- Joins a camera head's pan motor to the sprung plate below it; 40 a year.
- Datum: the pan axis and the plate's top; angles as seen from above.
- Below: four M5 screws come up through the plate on a circle of 80, at 30°, 120°, 210° and 300°.
- A slip ring hangs underneath by a 32 mm flange, with three M3 screws on a circle of 25, at 30°, 150° and 270°. Its 8 mm rotor passes upward.
- Above: a base sheet 3 thick, then the motor, with six M3 threads on a circle of 45, from 0°.
- A round board, 38 across, sits in the sheet's opening, 0.9 above its underside. It needs 6 free below it.
- Plugged cables pass at 90°, about 41 from the axis, and reach the board.
- Load: 11 kg, 309 up, at 1 g sideways.

The sideways load makes 108 N × 0.309 m = 33 N m, which the screws must carry. On the 45 circle the worst M3 sees about 490 N, and on the 80 circle the worst M5 about 420 N; both are modest. The piece is a round plate of 6061, turned to 96 across so that the M5 circle fits.

The board sets the height. It needs 5.1 below the sheet's underside, and the slip ring's M3 threads need a floor of 4, so I make it 10. A recess of 39 takes the board with 6.9 free below it, and a bore of 12 passes the rotor. The M3 heads sink 3.2 from below and leave 6.8 to clamp on. The M5 threads run through the full 10.

A slot at 90° widens to 20 so that the plugs pass. Three windows between the M5 threads save weight. Slot, windows and holes are milled after turning.

The model, in CadQuery:

```python
"""Gimbal mount."""

import math
import cadquery as cq

SHIELD_PCD = 45
DRIVER_D = 38
BASE_YAW = 15
MOUNT_H = 10
MOUNT_PCD = 80
RING_PCD = 25


def polar(r, angle):
    return r * math.cos(math.radians(angle)), r * math.sin(math.radians(angle))


def circle_of(count, d, start=0):
    return [polar(d / 2, start + 360 * k / count) for k in range(count)]


def both(half):
    """A symmetric outline from its right half."""
    return [*half, *[(-x, y) for x, y in half[::-1]]]


part = (
    cq.Workplane("XZ")
    .polyline([
        (6, 0), (47, 0), (48, 1), (48, MOUNT_H - 0.5), (47.5, MOUNT_H),
        (DRIVER_D / 2 + 0.5, MOUNT_H), (DRIVER_D / 2 + 0.5, 4), (6, 4),
    ])
    .close()
    .revolve(360, (0, 0, 0), (0, 1, 0))
)

part = (
    part.copyWorkplane(cq.Workplane("XY"))
    .pushPoints(circle_of(6, SHIELD_PCD)).circle(3.4 / 2).cutBlind(MOUNT_H)
    .pushPoints(circle_of(6, SHIELD_PCD)).circle(6 / 2).cutBlind(3.2)
    .pushPoints(circle_of(4, MOUNT_PCD, 45 - BASE_YAW)).circle(5 / 2).cutBlind(MOUNT_H)
    .pushPoints(circle_of(3, RING_PCD, 30)).circle(3 / 2).cutBlind(MOUNT_H)
)

# for the pan driver's wires and the slip ring's plug
wiring = (
    cq.Workplane("XY")
    .polyline(both([(4.5, 15), (4.5, 28), (10, 32), (10, 46)]))
    .close()
    .extrude(MOUNT_H)
    .edges("|Z").filter(lambda e: abs(e.Center().y - 28) > 0.1).fillet(4.2)
    .edges("|Z").filter(lambda e: abs(e.Center().y - 28) < 0.1).fillet(2)
)
part = part.cut(wiring)

for angle in (180, 270, 360):
    window = (
        cq.Workplane("XY")
        .polyline([
            polar(r, angle + step - BASE_YAW)
            for r, step in ((28, 0), (31, -29), (45, -32), (45, -11), (45, 11), (45, 32), (31, 29))
        ])
        .close()
        .extrude(MOUNT_H)
        .edges("|Z").fillet(4.2)
    )
    part = part.cut(window)

result = part
```
